In a cell sorter's chamber, this upright wall keeps saline from a motor-driven plate arm behind it. x is measured from the jet, z from the underside of the base plate.

- It stands in grooves 3.5 wide and 2 deep: in the base plate (groove floor at z = 8) and in both side walls (inner faces at x = ±154). The ceiling is at z = 208.
- A loaded tray passes through it between z = 102 and 121.4, out to x = ±135.
- For service an arm unit 254 wide comes out through it. Otherwise a cover closes the opening up to z = 100, on M3 thumb screws at x = ±145, z = 28 and 88.
- A camera and a lamp with M8 × 0.5 noses sit at z = 146, x = 0 and −24.
- Passing through: a 3 mm tube at (0, 134), 4 mm leads with 5 kV, one plus and one minus, at (±9.5, 174.5), a 5 mm hose at (144, 134).
- 60 a year.

The screen carries almost no load, so its job is to seal and to hold threads. I cut it flat from 3 mm 6061 sheet, tap it and paint it against saline. Three millimetres gives six turns in both threads, since M3 and M8 × 0.5 share a 0.5 pitch.

It rests on the base groove's floor. At the sides and under the ceiling it has 0.3 of play, and 0.5 across the groove, which silicone fills.

One window serves tray and service. It is 276 wide, which passes the tray with 3 to spare each side and the 254 arm unit with 11. It runs from z = 16 to 126.5, so a plate passes 5 below its upper edge. The metal left beside it takes the cover's four threads.

Leads and hose get 9 mm holes for grommets. The 3 mm tube has a plain 3.4 hole.

One more M3 thread, at x = 100, z = 190, earths the screen. Paint and silicone part it from the frame, so without an earth a chafed lead could charge it and its cover to 5 kV. I keep the thread and a 10 mm circle round it on the rear face free of paint, for the ring of an earth wire, and cover the screw's front end with silicone against saline. The wire, 0.6 m long with an M3 ring at each end, is asked of the wiring's designer; it runs to the base plate's earth screw.

The part in build123d (millimetres):

```python
"""Splash screen. Stands in the grooves of base and walls, sealed with silicone; the tray comes through the top of its window."""

from itertools import product as combinations
from types import SimpleNamespace as Sizes
from build123d import *

PITCH = {2: 0.4, 3: 0.5, 4: 0.7, 5: 0.8, 6: 1, 10: 1.5}
RUN_ON = {"through": 0, "flat": 1.6, "blind": 3}  # pitches of core hole under a thread
DECK_Z = 280
BASE = Sizes(half=166, depth=380, t=10, recess_half=54, recess_y=(4, 82.2), recess_corner=4.2, recess_sink=3, bench_x=137.5, bench_y=(60, 360))  # bench holes: M6 on a 25 grid
DECK = Sizes(half=168, depth=224, t=10, corner=8, bay_half=94, bay_depth=105, bay_knee=78, tongue_half=36, tongue_step=5, tongue_reach=17, rear_screw_x=54.5, spare_hole=(-41, 109))
WALL = Sizes(t=12, depth=222, x=160, foot_y=(24, 111, 198), head_y=(8.5, 214), foot_dowel_y=(72, 160), head_dowel_y=36, height=DECK_Z - DECK.t - BASE.t, port=30,
             vent=(16, 37), vent_d=16, vent_pitch=1.5, drains=((56, 22), (31, 22)), drain_d=8, knob_z=232, notch=(4, 224, 232, 249))
INSIDE = WALL.x - WALL.t / 2  # half the width between the walls
FLOOR = Sizes(front=22, z=208, t=12, screw_y=(27, 170), dowel_y=(82, 195), drop_hole=26,
              pocket_from=34, pocket_half=20, pocket_depth=8.5)  # a pocket along each optical path lets the hanging optics come down
SCREEN = Sizes(y=91.5, t=3, groove=(3.5, 2), play=0.3, window_half=138, window_z=(16, 126.5), hose_x=144, hole=9, earth=(100, 190))  # keeps spray and spills from plate arm and electrics
SCREEN_COVER = Sizes(half=152, top=100, screw_x=145, screw_z=(28, 88), knob=(10, 5))  # leaves a slot for the tray; taken off, it lets the plate arm out at the front
STREAM_VIEW = Sizes(z=146, lamp_x=-24, thread=8, pitch=0.5, nose=5, body=(12, 14))  # camera and lamp look through the insulator at the streams and the catcher's mouth
INSULATOR = Sizes(half=60, y=(71, 85), foot=126.5, post=12, bars=(140, 196), arm=(168, 181), pad=(18, 152), pad_y=65, slit=8, corner=5.2, screw_x=21, drain_z=134, lead_hole=4.2)
DEFLECTOR = Sizes(width=26, z=(146, 202), knee=176, knee_round=30, gap=5.5, mouth=16, back=13.5, plug_x=9.5, plug_z=(174.5, 158.5), corner=2,
                  edge=1.5)  # at 5 kV each way and 4 bar, a drop of 1.15 pC lands 17 off the jet, in the outer 5 ml tube
CATCHER = Sizes(d=3, wall=0.3, mouth_z=143, bend=6, end_y=102)
FRONT = (0, -1, 0)
BACK = (0, 1, 0)
CUT = Mode.SUBTRACT
STANDING, HANGING = (Align.CENTER, Align.CENTER, Align.MIN), (Align.CENTER, Align.CENTER, Align.MAX)


def both(half, about=0):
    return about - half, about + half


def on(out, x, y, z):
    """Places on a face that looks along out; a coordinate may be a tuple, for a pattern."""
    spread = [v if isinstance(v, (tuple, list)) else (v,) for v in (x, y, z)]
    return [Location(Plane(origin=point, z_dir=out)) for point in combinations(*spread)]


def sunk(places, depth):
    return [place * Pos(0, 0, -depth) for place in places]


def slab(x, y, z, corner=0, along=Axis.Z, mode=Mode.ADD):
    """A block between two values of each coordinate, with its edges along one axis rounded."""
    (x0, x1), (y0, y1), (z0, z1) = sorted(x), sorted(y), sorted(z)
    block = Solid.make_box(x1 - x0, y1 - y0, z1 - z0, Plane((x0, y0, z0)))
    add(block.fillet(corner, block.edges().filter_by(along)) if corner else block, mode=mode)


def rod(places, d, span, mode=Mode.ADD):
    with Locations([place * Pos(0, 0, min(span)) for place in places]):
        Cylinder(d / 2, abs(span[1] - span[0]), align=STANDING, mode=mode)


def drill(places, d, depth, end="through"):
    """Holes that go "through" or end "flat" or "blind", in the drill's point; fits are "reamed" through, blind for a "dowel", or "bored"."""
    rod(places, d, (-depth, 0), CUT)
    if end in ("blind", "dowel"):
        with Locations(sunk(places, depth)):
            Cone(0, d / 2, 0.3 * d, align=HANGING, mode=CUT)


def tap(places, d, depth, end="blind", pitch=None):
    """Tapped holes, with the core hole that runs on under the thread."""
    pitch = pitch or PITCH[d]
    rod(places, d, (-depth, 0), CUT)
    if RUN_ON[end]:
        rod(places, round((d - pitch) * 20) / 20, (-depth - RUN_ON[end] * pitch, 0), CUT)


SCREEN_HALF, SCREEN_FOOT = INSIDE + SCREEN.groove[1] - SCREEN.play, BASE.t - SCREEN.groove[1]
SCREEN_FRONT = SCREEN.y - SCREEN.t
SCREEN_HOLES = on(BACK, both(DEFLECTOR.plug_x), SCREEN.y, DEFLECTOR.plug_z[0]) + on(BACK, SCREEN.hose_x, SCREEN.y, INSULATOR.drain_z)
STREAM_CAMERA, STREAM_LAMP = (on(BACK, x, SCREEN.y, STREAM_VIEW.z) for x in (0, STREAM_VIEW.lamp_x))
COVER_SCREWS = on(FRONT, both(SCREEN_COVER.screw_x), SCREEN_FRONT - SCREEN.t, SCREEN_COVER.screw_z)
EARTH_SCREW = on(BACK, SCREEN.earth[0], SCREEN.y, SCREEN.earth[1])  # a 10 circle round it stays free of paint, for the earth wire's ring

with BuildPart() as screen:
    slab(both(SCREEN_HALF), (SCREEN_FRONT, SCREEN.y), (SCREEN_FOOT, FLOOR.z - SCREEN.play))
    slab(both(SCREEN.window_half), both(2 * SCREEN.t, SCREEN.y), SCREEN.window_z, corner=2, along=Axis.Y, mode=CUT)
    drill(SCREEN_HOLES, SCREEN.hole, SCREEN.t)
    drill(on(BACK, 0, SCREEN.y, INSULATOR.drain_z), CATCHER.d + 0.4, SCREEN.t)
    tap(STREAM_CAMERA + STREAM_LAMP, STREAM_VIEW.thread, SCREEN.t, "through", STREAM_VIEW.pitch)
    tap(sunk(COVER_SCREWS, SCREEN.t) + EARTH_SCREW, 3, SCREEN.t, "through")

result = screen.part
```
